A toothed belt joins the two axles on each side of a small robot. An idler presses on its back to tension it, and this part carries the idler.

- The roller is two ball bearings, 12 x 32 x 10 each, side by side. Their inner rings are 18.4 mm across.
- The belt is 20 mm wide; its centre line runs 16 mm from the face of an 8 mm aluminium rail.
- The rail has an upright slot for M6, 6.6 mm wide, with 16 mm of travel. The idler must lock anywhere along it.
- A large M6 washer, 18 mm across, closes the free end.
- Load: 400 N across the axis at peak drive torque.
- Inside a closed hull. Two per robot, ten a year.

Two 10 mm bearings centred 16 mm from the rail must start 6 mm out, so the bush has a 6 mm collar and then a 12 mm journal. It is turned from 6061-T6 bar in one piece.

The collar is 18 mm across. That spans the 6.6 mm slot with 5.4 mm of bearing face on each side, inside a 0.3 mm chamfer, and it stays within the 18.4 mm inner ring, so the outer rings turn free. The journal is 19.5 mm long, within 0.1 either way, so that the end washer clamps the inner rings and not the bush. Taking only 0.1 mm off the bearings' nominal 20 would be too little: each ring may be 0.12 mm narrow, which makes the pair 19.76 mm, and the washer would then stop on the bush and leave the rings 0.14 mm of play. Even the longest journal, 19.6 mm, ends 0.16 mm short of that pair.

An M6 thread runs right through: one screw locks the bush to the rail, another holds the washer. At the journal's root, 400 N at 10 mm gives 4 N m on 159 mm3, or 25 MPa, so steel is not needed.

The model, in CadQuery:

```python
"""Idler bush."""

import cadquery as cq

RAIL_X = 112
RAIL_T = 8
RAIL_OUT = RAIL_X + RAIL_T
B6201 = (12, 32, 10)
PULLEY_X = 124
PULLEY_W = 24
BELT_X = PULLEY_X + PULLEY_W / 2
IDLER_X = BELT_X - B6201[2]

edge = 0.3
shoulder = IDLER_X - RAIL_OUT
end = shoulder + 2 * B6201[2] - 0.5  # each inner ring may be 0.12 narrow

bush = (
    cq.Workplane("XY")
    .circle(18 / 2)
    .extrude(shoulder)
    .faces(">Z")
    .edges()
    .chamfer(edge)
    .faces(">Z")
    .workplane()
    .circle(B6201[0] / 2)
    .extrude(end - shoulder)
    .faces(">Z")
    .workplane()
    .hole(6)
    .faces("<Z or >Z")
    .edges()
    .chamfer(edge)
)

result = bush
```
